Low down at each end of a 260 kg driverless vehicle, something must meet obstacles before the painted nose does. Lengths run forward from the deck's end, heights from the floor.
- The nose above is 160 wide at its tip, 327 forward, and widens to 498 at 227 forward.
- Side skirts of 5 mm steel, outer faces 510 apart, end at 200 forward. There they are 25 to 90 high, and the band is joined to them flush.
- A 3 mm steel tray, underside at 85 high, is fixed inside it.
- A laser scanner looks out over the band from a window that begins 94 high.
- Contact happens at up to 0.1 m/s, under manual control.
- At most 360 forward.
- Knocks and scrapes; 240 a year.

Following the nose in plan keeps the band short, so it takes three flat facets and two short returns: four straight bends in one strip. It is laser cut from 5 mm S235 and folded on a press brake, without special tools. S235 also welds to the skirts and the tray.

The front face stands 338 mm forward, 11 ahead of the nose's tip, and the side corners lie at 236, 9 ahead of its shoulders. The returns run back to 200 and butt against skirts of the same thickness.

The strip is 65 mm high. From 25 to 90 mm it matches the skirts' ends and stays 4 mm below the scanner's window.

At 0.1 m/s the vehicle brings ½ × 260 × 0.1² = 1.3 J, which is little for 5 mm steel. The inside bend radius is 6 mm. A notch 54 wide and 10 high sits in the middle of the lower edge.

The model, in CadQuery:

```python
"""Bumper band."""

import cadquery as cq

HALF_W = 249
WALL = 5
GROUND = 25
SHIM_T = 1
POD_HALF = 80
BUMPER_HALF, BUMPER_L, BUMPER_SHOULDER, BUMPER_JOINT, BUMPER_TOP, BUMPER_R = HALF_W + SHIM_T + WALL, 338, 236, 200, 90, 6
BUMPER_NOTCH = (54, 10)

BUMPER_LINE = [(-BUMPER_HALF, -BUMPER_JOINT), (-BUMPER_HALF, -BUMPER_SHOULDER), (-POD_HALF, -BUMPER_L), (POD_HALF, -BUMPER_L), (BUMPER_HALF, -BUMPER_SHOULDER), (BUMPER_HALF, -BUMPER_JOINT)]

band = (
    cq.Workplane("XY", origin=(0, 0, GROUND))
    .polyline(BUMPER_LINE).close()
    .extrude(BUMPER_TOP - GROUND)
    .edges("|Z and (not >Y)").fillet(BUMPER_R + WALL)
)

# The hollow runs out past the joint, so the band is open at the back
open_end = -BUMPER_JOINT + 2 * WALL
hollow = (
    cq.Workplane("XY", origin=(0, 0, GROUND))
    .polyline([(-BUMPER_HALF, open_end), *BUMPER_LINE[1:-1], (BUMPER_HALF, open_end)]).close()
    .offset2D(-WALL)
    .extrude(BUMPER_TOP - GROUND)
    .edges("|Z and (not >Y)").fillet(BUMPER_R)
)

notch = (
    cq.Workplane("XZ", origin=(0, -BUMPER_L, GROUND))
    .rect(BUMPER_NOTCH[0], 2 * BUMPER_NOTCH[1])
    .extrude(-WALL)
    .edges("|Y").fillet(3)
)

result = band.cut(hollow).cut(notch)
```
